Design the piece between a crane's load rod and its hook. The datum is the axis of the hook's pin.

The rod's 16 mm shoulder is 63 above it. Below the shoulder come a 3.5 mm relief and M12 thread down to 18 mm, then a plain 9.8 mm tip that ends 30 below the shoulder, with a 5 mm cross hole 24.5 below the shoulder. The hook's eye is 14 thick and 40 across, centred 4.4 below the datum, and swings 60° each way. Its pin is a shoulder screw: shank 12 × 30, head 18 across, M10 thread, thin castle nut.

The load is up to 1.35 kN. People twist the hook, and it must never unscrew or jam. When someone pulls down hard, the grip above, a sleeve 64 outside and 28 inside, comes down on this piece and must find a firm stop. Until then its end hangs 0.5 mm above the level of the rod's shoulder, and mustn't touch. It gets knocked about and handled all day. 200 a year.

It is handled and knocked, so paint or plating wouldn't last. I turn it from 304 stainless bar, then mill the slot and the pin's holes. Milling leaves their edges sharp where hands meet them all day, so the outer edges of slot and holes get a 0.3 mm chamfer. The step beside the nut runs out to nothing at its ends and can't take one, so it leans at 45° instead.

The head is 60 mm across, so its flat top meets most of the grip's end. Below it a 40 mm neck is slotted 16 wide, 1 mm free on each side of the hook. The slot ends 19 above the pin, 3 mm over the eye, and is open at both sides for the swing.

The M12 thread takes the load. A 5 mm hole crosses the fork and the rod's plain tip below it, so a pin there stops any unscrewing without weakening the loaded thread. Drilled apart, the two holes wouldn't line up once the fork is tight against the rod's shoulder. So I ask the rod's designer to leave its 5 mm hole undrilled until then: it is drilled through the fork's, and the two stay a pair.

The pin's shank bears in both ears, at 675 N / (6.5 × 12) = 9 MPa in the thinner one. It stops on a step 15 mm from the middle, and the nut clamps only the 4 mm of ear beyond that. Tightening it can't squeeze the slot.

CAD program (CadQuery, mm):

```python
"""Hook fork. Drawn about the hook's pin. The pin's plain shank bears in both ears; its nut clamps the far ear alone, so that the slot isn't squeezed."""

import cadquery as cq

PITCH = {3: 0.5, 4: 0.7, 5: 0.8, 6: 1, 8: 1.25, 10: 1.5, 12: 1.75, 16: 2}  # ISO metric coarse
EDGE = 0.5
EDGE_BREAK = 0.3  # on cut edges that a hand meets
FORK_TOP, FORK_D, FORK_H = 1230, 60, 40
FORK_NECK, FORK_SLOT, FORK_THROAT = 40, 16, 19
HOOK_Z = 1167
HOOK_PIN_D, HOOK_PIN_L, HOOK_PIN_HEAD = 12, 30, (18, 9)  # ISO 7379 shoulder screw
HOOK_THREAD = 10
HOOK_NUT_SEAT = FORK_NECK / 2 - 1
CASTLE_NUT = (17, 9, 5)
ROD_THREAD = 12
ROD_FOOT_THREAD = 18
ROD_FOOT = 30
FORK_PIN, FORK_PIN_DROP = (5, 50), 24.5  # it crosses fork and tip, below the loaded thread

top, r = FORK_TOP - HOOK_Z, FORK_NECK / 2

# the head, down to the slot's end
head = (
    cq.Workplane("XZ")
    .polyline([
        (0, FORK_THROAT),
        (r - EDGE_BREAK, FORK_THROAT),
        (r, FORK_THROAT + EDGE_BREAK),
        (r, top - FORK_H),
        (FORK_D / 2 - 7, top - FORK_H),
        (FORK_D / 2, top - FORK_H + 7),
        (FORK_D / 2, top - 2),
        (FORK_D / 2 - 2, top),
        (0, top),
    ])
    .close()
    .revolve(360, (0, 0), (0, 1))
)

# they reach 1 mm into the head, and fill its chamfer beside the slot
ears = (
    cq.Workplane("XY", origin=(0, 0, 2 - r))
    .circle(r)
    .extrude(FORK_THROAT + 1 + r - 2)
    .edges("<Z")
    .fillet(14)
    .cut(cq.Workplane("XY").box(FORK_D, FORK_SLOT, 2 * FORK_NECK))
    .edges()
    .filter(lambda e: abs(abs(e.Center().y) - FORK_SLOT / 2) < 0.01 and e.Center().z < FORK_THROAT)
    .chamfer(EDGE_BREAK)
)

fork = head.union(ears)

rod = cq.Workplane("XY", origin=(0, 0, top))
for d, depth in (
    (ROD_THREAD, ROD_FOOT_THREAD + 3),
    (ROD_THREAD - PITCH[ROD_THREAD], ROD_FOOT + 1),
):
    fork = fork.cut(rod.circle(d / 2).extrude(-depth))

pin = cq.Workplane("XZ", origin=(0, -r, 0))
for d, depth in (
    (HOOK_PIN_HEAD[0] + 1, r - HOOK_PIN_L / 2 + EDGE),
    (HOOK_PIN_D + 0.1, r + HOOK_PIN_L / 2),
    (HOOK_THREAD + 0.2, FORK_NECK),
):
    fork = fork.cut(pin.circle(d / 2).extrude(-depth))

# round the pin's head
fork = (
    fork.edges()
    .filter(
        lambda e: e.geomType() != "LINE"
        and e.Center().y < -HOOK_PIN_L / 2
        and e.Center().z < FORK_THROAT
    )
    .chamfer(EDGE_BREAK)
)

# the step beside the nut leans, so that it has no sharp edge
fork = fork.cut(
    cq.Workplane(
        obj=cq.Solid.makeCone(
            CASTLE_NUT[0] / 2 + 2,
            CASTLE_NUT[0] / 2 + 4,
            2,
            cq.Vector(0, HOOK_NUT_SEAT, 0),
            cq.Vector(0, 1, 0),
        )
    )
)

# the rod's tip is drilled through it, once the fork is tight
fork = fork.cut(
    cq.Workplane("YZ", origin=(0, 0, top - FORK_PIN_DROP))
    .circle(FORK_PIN[0] / 2)
    .extrude(FORK_D, both=True)
)
for s in (1, -1):
    fork = fork.cut(
        cq.Workplane(
            obj=cq.Solid.makeCone(
                FORK_PIN[0] / 2 - EDGE_BREAK,
                FORK_PIN[0] / 2 + 2 * EDGE_BREAK,
                3 * EDGE_BREAK,
                cq.Vector(s * (FORK_D / 2 - 2 * EDGE_BREAK), 0, top - FORK_PIN_DROP),
                cq.Vector(s, 0, 0),
            )
        )
    )

result = fork
```
